A clamp arm presses sheet metal for welding. It straddles the clamp's head and grips a shaft that comes out on both sides. Datum: the shaft's axis; x along the arm, y along the shaft, z across both; sizes in mm.

- Shaft: 16 squares from y ±18.2 to ±28, diagonals along x and z, corners turned to 19.6 diameter. The arm takes the half at z above 0.
- Two separate caps take the other half. Each closes on z 0 at x 15 and keeps a gap of 2 at x -15. Their M6 screws stand at x ±15, y ±23.25 and enter 6.9.
- Head: 34 thick at most, reaching 69 from the axis.
- Pressing blocks: a face at z 15, with 6 H7 holes at x 110 and 88 and M6 clearance holes at x 99 and 77, all at y 0.
- Load: 3.8 kN along z at x 100.
- Spatter; 3,000 a year.

Two cheeks have to merge into one central bar beyond the head. Milled from solid, most of that block would become chips, so the arm is investment cast in 42CrMo4. The casting is hardened to 32 HRC before it is machined, because quenching would warp finished vees and H7 holes. Only joint faces, vees, threads, the bar's two faces and its holes are then machined, from one zero. Last, it is blackened.

The cheeks are 9.5 mm thick, from y 18.5 to 28, and clear the head by 1.5 mm. A cross bar from x 70 to 82 joins them just outside the head's reach. The 20 x 20 mm bar runs on to x 117 and leaves 7 mm beyond the last hole's centre.

The cheeks bend most at x 30, where the blend from the hub ends. There 3.8 kN x 70 mm = 266 N m acts on two sections 9.5 x 19 mm, about 235 MPa.

The seats are 90° vees with a 2 mm root radius. They bear on the square's flats and not on its corner, so clamping the caps takes up all play.

CAD program (FreeCAD, mm):

```python
"""Arm."""

import math

import FreeCAD as App
import Part
from FreeCAD import Vector

SQUARE = 16
ARM_L, ARM_OFFSET, BAR, ARM_Y, CHEEK_T = 117, 15, 20, 28, 9.5
CROSS_BAR, CHEEK_Z, HUB_X, ARM_PLAN_R = (70, 82), (15.5, 34.5), 22, (3, 3)
ARM_OUTLINE = [(-HUB_X, 0), (HUB_X, 0), (HUB_X, CHEEK_Z[0], 8), (CROSS_BAR[1], CHEEK_Z[0]), (CROSS_BAR[1], CHEEK_Z[1]), (2.5, CHEEK_Z[1], 10), (-HUB_X, 10.5, 15)]
BAR_HOLE_X, BAR_HOLE_PITCH, BAR_DOWEL_D, BAR_BOLT_D = 110, 11, 6, 7  # dowels 6 H7 and M6 clearance, in turn
VEE_R = 2
CAP_PITCH = 30
ARM_HOLE = (6, 1, 10.2)  # diameter, pitch, depth
VEE = SQUARE / math.sqrt(2)
CHEEK_Y = ARM_Y - CHEEK_T / 2
BAR_HOLES = [BAR_HOLE_X - k * BAR_HOLE_PITCH for k in range(4)]
CAP_SCREWS = [(x * CAP_PITCH / 2, y * CHEEK_Y) for x in (1, -1) for y in (-1, 1)]


def outline(corners):
    """A face through corners (x, y) or (x, y, radius)."""
    points = [Vector(c[0], c[1], 0) for c in corners]
    starts, ends, arcs = [], [], []
    for i, c in enumerate(corners):
        p = points[i]
        if len(c) == 2:
            starts.append(p)
            ends.append(p)
            arcs.append(None)
            continue
        r = c[2]
        u = (points[i - 1] - p).normalize()
        v = (points[(i + 1) % len(points)] - p).normalize()
        half = u.getAngle(v) / 2
        length = r / math.tan(half)
        middle = p + (u + v).normalize() * (r / math.sin(half) - r)
        starts.append(p + u * length)
        ends.append(p + v * length)
        arcs.append(Part.Arc(starts[i], middle, ends[i]).toShape())
    edges = []
    for i, arc in enumerate(arcs):
        if arc:
            edges.append(arc)
        edges.append(Part.LineSegment(ends[i], starts[(i + 1) % len(points)]).toShape())
    return Part.Face(Part.Wire(edges))


def span(x0, x1, y0, y1, r):
    return outline([(x, y, r) for x, y in ((x0, y0), (x1, y0), (x1, y1), (x0, y1))])


def across(corners):
    """A solid over the arm's full width from its outline (x, z)."""
    face = outline(corners).rotated(Vector(0, 0, 0), Vector(1, 0, 0), 90)
    return face.translated(Vector(0, ARM_Y, 0)).extrude(Vector(0, -2 * ARM_Y, 0))


def hole(d, pitch, depth, lead=0.3):
    """What the drill and the tap take away, upward from z = 0."""
    r, core = d / 2, (d - pitch) / 2
    drilled = depth + 2 * pitch
    point = core / math.tan(math.radians(59))
    mouth = Part.makeCone(r + lead, r, lead)
    return mouth.multiFuse([
        Part.makeCylinder(r, depth - lead, Vector(0, 0, lead)),
        Part.makeCylinder(core, drilled - depth, Vector(0, 0, depth)),
        Part.makeCone(core, 0, point, Vector(0, 0, drilled)),
    ])


def through(d, length, lead=0.3):
    """A through hole with both mouths chamfered, upward from z = 0."""
    r = d / 2
    mouth = Part.makeCone(r + lead, r, lead)
    return mouth.multiFuse([
        Part.makeCylinder(r, length - 2 * lead, Vector(0, 0, lead)),
        Part.makeCone(r, r + lead, lead, Vector(0, 0, length - lead)),
    ])


def vee_outline():
    """The seat for half the shaft's square, with a round root."""
    return [(-VEE - 2, -2), (VEE + 2, -2), (0, VEE, VEE_R)]


def is_line(edge, direction):
    return type(edge.Curve) is Part.Line and abs(edge.tangentAt(edge.FirstParameter).dot(direction)) > 0.99


def arm_casting():
    """Cheeks, cross bar and bar."""
    inner = ARM_Y - CHEEK_T
    plan = [(-HUB_X - 1, inner), (CROSS_BAR[0], inner, ARM_PLAN_R[0]), (CROSS_BAR[0], -inner, ARM_PLAN_R[0]), (-HUB_X - 1, -inner),
            (-HUB_X - 1, -ARM_Y), (CROSS_BAR[1], -ARM_Y, ARM_PLAN_R[1]), (CROSS_BAR[1], ARM_Y, ARM_PLAN_R[1]), (-HUB_X - 1, ARM_Y)]
    arm = across([(x, z if z else -2, *r) for x, z, *r in ARM_OUTLINE])
    walls = outline(plan).translated(Vector(0, 0, -2 * BAR)).extrude(Vector(0, 0, 4 * BAR))
    arm = arm.common(walls).removeSplitter()
    edges = [e for e in arm.Edges if e.CenterOfMass.z > 0
             and not (is_line(e, Vector(0, 0, 1)) and e.CenterOfMass.x > HUB_X + 1)
             and not (is_line(e, Vector(0, 1, 0)) and e.CenterOfMass.x < CROSS_BAR[0] - 1)]
    arm = arm.makeFillet(1, edges)
    arm = arm.cut(Part.makeBox(200, 100, 10, Vector(-50, -50, -10)))

    bar = span(CROSS_BAR[0], ARM_L, -BAR / 2, BAR / 2, 1)
    bar = bar.translated(Vector(0, 0, ARM_OFFSET)).extrude(Vector(0, 0, BAR))
    arm = arm.fuse(bar).removeSplitter()

    # blends from the bar into the cross bar
    r = ARM_PLAN_R[0]
    z, height = CHEEK_Z[0] + 1, CHEEK_Z[1] - CHEEK_Z[0] - 2
    blend = Part.makeBox(r + 1, BAR + 2 * r, height, Vector(CROSS_BAR[1] - 1, -BAR / 2 - r, z))
    for way in (-1, 1):
        blend = blend.cut(Part.makeCylinder(r, height, Vector(CROSS_BAR[1] + r, way * (BAR / 2 + r), z)))
    return arm.fuse(blend).removeSplitter()


arm = arm_casting()
arm = arm.cut(across(vee_outline()))
for x, y in CAP_SCREWS:
    arm = arm.cut(hole(*ARM_HOLE).translated(Vector(x, y, 0)))
for places, d in ((BAR_HOLES[0::2], BAR_DOWEL_D), (BAR_HOLES[1::2], BAR_BOLT_D)):
    for x in places:
        arm = arm.cut(through(d, BAR).translated(Vector(x, 0, ARM_OFFSET)))

result = arm.removeSplitter()
Part.show(result)
```
